Design the core of a small plastic nose roller, 60,000 a year. A skin will be moulded over it, and the two turn as one. Measured from the roller's middle, the finished outside is 12.2 mm across at a crown rounded to 7.8 mm radius. It falls to about 5.5 mm across at 7.7 mm out and 4.2 mm at the shoulders, 11.5 mm out.

Beyond the shoulders the core runs directly in two plastic seats of 2.85 mm bore, which reach from 11.8 to 14.1 mm out on each side. Each seat carries up to 24 N when a child presses on the robot. The skin should come out with even walls, and must not creep along the core.

The pins are the bearings, so the core is acetal, which slides dry on plastic. It is injection moulded in one piece, parted along its axis.

The pins are 2.6 mm across, which leaves 0.25 mm of play in the seats. With 24 N about 1.5 mm outside the shoulder they see 24 x 1.5/1.73 = 21 MPa, about a third of acetal's strength. The core is 30 mm long, so each pin passes its seat by 0.9 mm, and its ends are chamfered.

A plain rod would leave nearly 5 mm of skin at the crown, enough to sink or form voids. Three round fins, 7.2, 8.6 and 7.2 mm across at 3.2 mm pitch, fill that space. They leave 1.4 to 1.8 mm of skin over their tips and 1.7 to 2 mm between them. They also lock the skin lengthwise. Being round, they leave only its shrinkage to stop it turning on the core. Each is 1.2 mm thick at the tip, with 3 degrees of draft and 0.4 mm radii at root and tip.

The model, in CadQuery:

```python
"""Roller axle. Lies along x. Its fins fill the crown, so that the roller that is moulded over them has thin and even walls."""

import math
import cadquery as cq

ROOT_R = 0.4  # at the fins' roots and tips
ROLLER_BODY_L = 23
ROLLER_PIN_D, ROLLER_L, ROLLER_CHAMFER = 2.6, 30, 0.3
FIN_D, FIN_PITCH, FIN_T, FIN_DRAFT = (7.2, 8.6, 7.2), 3.2, 1.2, 3  # on the axle, under the roller's skin
PITCH = 2.54


def row(count, pitch=PITCH):
    return [(k - (count - 1) / 2) * pitch for k in range(count)]


pin = ROLLER_PIN_D / 2
end = ROLLER_L / 2

points = [(-end, 0), (-end, pin - ROLLER_CHAMFER), (-end + ROLLER_CHAMFER, pin)]
for x, diameter in zip(row(len(FIN_D), FIN_PITCH), FIN_D):
    tip = FIN_T / 2
    root = tip + (diameter / 2 - pin) * math.tan(math.radians(FIN_DRAFT))
    points += [(x - root, pin), (x - tip, diameter / 2), (x + tip, diameter / 2), (x + root, pin)]
points += [(end - ROLLER_CHAMFER, pin), (end, pin - ROLLER_CHAMFER), (end, 0), (-end, 0)]

fin_corners = cq.selectors.BoxSelector(
    (-ROLLER_BODY_L / 2, pin - 0.01, -1), (ROLLER_BODY_L / 2, max(FIN_D), 1)
)
section = cq.Sketch().polygon(points).vertices(fin_corners).fillet(ROOT_R).reset()

result = cq.Workplane("XY").placeSketch(section).revolve(360, (0, 0, 0), (1, 0, 0))
```
